Each arm of the drone ends in a position lamp. Design its coloured lens, which also has to close the arm's end against spray and a hose.

Datum is the end face of the motor mount, on the arm's axis. The mount has a 45 mm bore, opened by an 18 degree cone over its first 1.3 mm. The arm tube, with a 41 mm bore, begins 3.5 mm inside the face. The seal is a standard O-ring, 40 x 2.5 mm, which must sit beyond the cone and in front of the tube. A round lamp board, 40 mm in diameter and 1.6 mm thick, is glued to the lens and faces outward.

One M3 screw holds the lens, 31 mm below the axis, in a lug 16 mm wide that ends 37 mm below the axis. Expect sun, vibration and knocks in the trailer. Yearly need: 2,400.

Polycarbonate passes light and takes knocks, and 2,400 a year justify an injection mould. The lens is a cup with walls of mostly 2 to 3 mm, tapered inside and out so that it leaves the mould.

A spigot reaches 6 mm into the mount. It tapers from 40.8 to 40.5 mm, so it fills the O-ring and still enters the 41 mm tube with about 0.2 mm all round. At the ring, 2.1 mm deep, the gap to the bore is 2.15 mm, which squeezes the 2.5 mm cord by 14%. The board is glued on the spigot's end.

A 48 mm flange, 3 mm thick, covers the bore and its cone, which opens to 45.8 mm. A tab, 14 mm wide, extends it down to the single screw. Twelve short ribs stand on the flange round the dome.

CAD program (build123d, mm):

```python
"""Lamp lens. z points out along the arm, x down."""

from build123d import *

DRAFT = 1
CLEAR = {3: 3.4, 4: 4.5, 5: 5.5, 6: 6.6, 8: 9}
KEEL_BOTTOM = -37
LENS_SCREW_Z = -31
LENS_D, LENS_FLANGE_T, LENS_SPIGOT = 48, 3, 6
LENS_OUTSIDE = [(40.5, -LENS_SPIGOT), (40.8, 0), (LENS_D, 0), (LENS_D - 0.2, LENS_FLANGE_T), (42, LENS_FLANGE_T), (41, 18), (32, 23), (21, 23), (20, 24.2), (16, 24.2), (15, 23), (0, 23)]
LENS_INSIDE = [(37, -LENS_SPIGOT), (36, 16.7), (30, 20.6), (0, 20.6)]
LENS_RIBS, LENS_RIB_H, LENS_TAB_W = 12, 12, 14


def half_section(outside, inside=None):
    """Half the section of a round piece about z, from rising lists of (diameter, z)."""
    inside = inside or [(0, outside[0][1]), (0, outside[-1][1])]
    with BuildSketch(Plane.XZ) as section:
        Polygon(*dict.fromkeys((d / 2, z) for d, z in outside + inside[::-1]), align=None)
    return section.sketch


with BuildPart() as lens:
    revolve(half_section(LENS_OUTSIDE, LENS_INSIDE), Axis.Z)
    fillet([edge for edge in lens.edges().filter_by(GeomType.CIRCLE) if (round(2 * edge.radius), round(edge.arc_center.Z, 1)) in LENS_INSIDE[1:]], 2)
    with BuildSketch(Plane.XY.offset(LENS_FLANGE_T)), PolarLocations(LENS_D / 2 - 2.4, LENS_RIBS, 15):
        Rectangle(4, 3)
    extrude(amount=LENS_RIB_H, taper=2 * DRAFT)
    with BuildSketch(), Locations((LENS_D / 2 - 4, 0)):
        RectangleRounded(-KEEL_BOTTOM - LENS_D / 2 + 4, LENS_TAB_W, 2, align=(Align.MIN, Align.CENTER))
    extrude(amount=LENS_FLANGE_T, taper=DRAFT)
    with Locations((-LENS_SCREW_Z, 0, 0)):
        Hole(CLEAR[3] / 2)

result = lens.part
```
